- Presses a sensor's lever towards its first stop, to take the play out of the linkage.
- Torque: at least 50 N mm at the first stop and at most 350 N mm at the second, 120° on.
- Datum: the housing's floor, z = 0, on the lever's axis. The lever's roof is at z 19.8.
- Lower leg: a 1.8 mm hole through the 2.2 mm floor, at 13.2 mm radius. The bracket lies 3 mm below the floor's underside.
- Upper leg: a 1.8 mm hole in the lever, same radius, 19.2° further on at the first stop. It starts at z 16.8 and is 5 mm deep.
- Room: outside guide ribs of 11.3 mm radius, inside a wall of 14.25 mm radius.
- Seats: three pads on the floor reach up to z 1.7, 2.3 and 2.9 under the first coil; three on the lever reach down to z 15.1, 14.5 and 13.9 over the last. Each set stands 55, 160 and 265° along the coil from its leg.
- Seen from the lever's side, the lever turns anticlockwise from the first stop.
- Damp, some grit, -40 to +95 °C; 300,000 a year.

The spring sits in damp air, so it is bent from stainless 301 spring wire.

Wire of 1.5 mm in six coils of 13 mm mean radius, about 490 mm long, gives 190,000 x 0.249 / 490 = 96 N mm per radian, or 1.7 per degree. Fitted with 60° of wind-up it holds 100 N mm at the first stop and 300 at the second. Wire of 1.2 mm would give only 41 at rest. The highest bending stress is about 910 MPa, roughly half of what hard-drawn wire bears.

It is wound right-handed, so the coils close as the lever moves off. At the second stop the inside radius falls to 11.57 mm, 0.27 mm clear of the ribs, which means the coil's diameter must be held closely.

Both ends turn through a 2.2 mm bend into legs along the axis, which drop straight into their holes. The upper leg reaches 4.7 mm into the lever.

The program draws the spring as fitted at the first stop. It must be made with its upper leg 60° further back, clockwise from the lever's side, which gives 5 5/6 coils of 13.37 mm mean radius. Made as drawn, it would hold nothing at the first stop.

CAD program (FreeCAD, mm):

```python
"""Torsion spring. Right-handed, so that its coils close as the lever leaves its stop.

Drawn as fitted at the first stop, wound up by 60°. The housing's floor, the brief's z = 0, is at z 2.2 here.
"""

import math

import FreeCAD as App
import Part
from FreeCAD import Vector

FLOOR = 2.2
CUP_FACE = 24
CUP_WALL = 2
CUP_ROOF = CUP_FACE - CUP_WALL
WIRE = 1.5
COIL_R = 13
COILS = 6
HOOK_R = 2.2
SPRING_LOW = -2
SPRING_HIGH = 23.7
SLEEVE_H = 3
COIL_LOW, COIL_HIGH = FLOOR + HOOK_R, CUP_ROOF - SLEEVE_H - HOOK_R
COIL_PITCH = (COIL_HIGH - COIL_LOW) / COILS

helix = Part.makeHelix(COIL_PITCH, COIL_HIGH - COIL_LOW, COIL_R)
coil = helix.translated(Vector(0, 0, COIL_LOW)).Edges[0]
start, end = Vector(COIL_R, 0, COIL_LOW), Vector(COIL_R, 0, COIL_HIGH)
lead = coil.tangentAt(coil.FirstParameter)
hook = Vector(0, 1 - lead.z, lead.y) * HOOK_R
low, high = start - hook, end + hook
# from a hook's outer end to a point halfway round its bend
bend = Vector(0, 1 - math.sqrt(0.5), math.sqrt(0.5)) * HOOK_R

foot = Vector(COIL_R, low.y, SPRING_LOW)
wire = Part.Wire(
    [
        Part.LineSegment(foot, low).toShape(),
        Part.Arc(low, low + bend, start).toShape(),
        coil,
        Part.Arc(end, high - bend, high).toShape(),
        Part.LineSegment(high, Vector(COIL_R, high.y, SPRING_HIGH)).toShape(),
    ]
)

section = Part.Wire(Part.Circle(foot, Vector(0, 0, 1), WIRE / 2).toShape())
spring = wire.makePipeShell([section], True, False)

result = spring
Part.show(result)
```
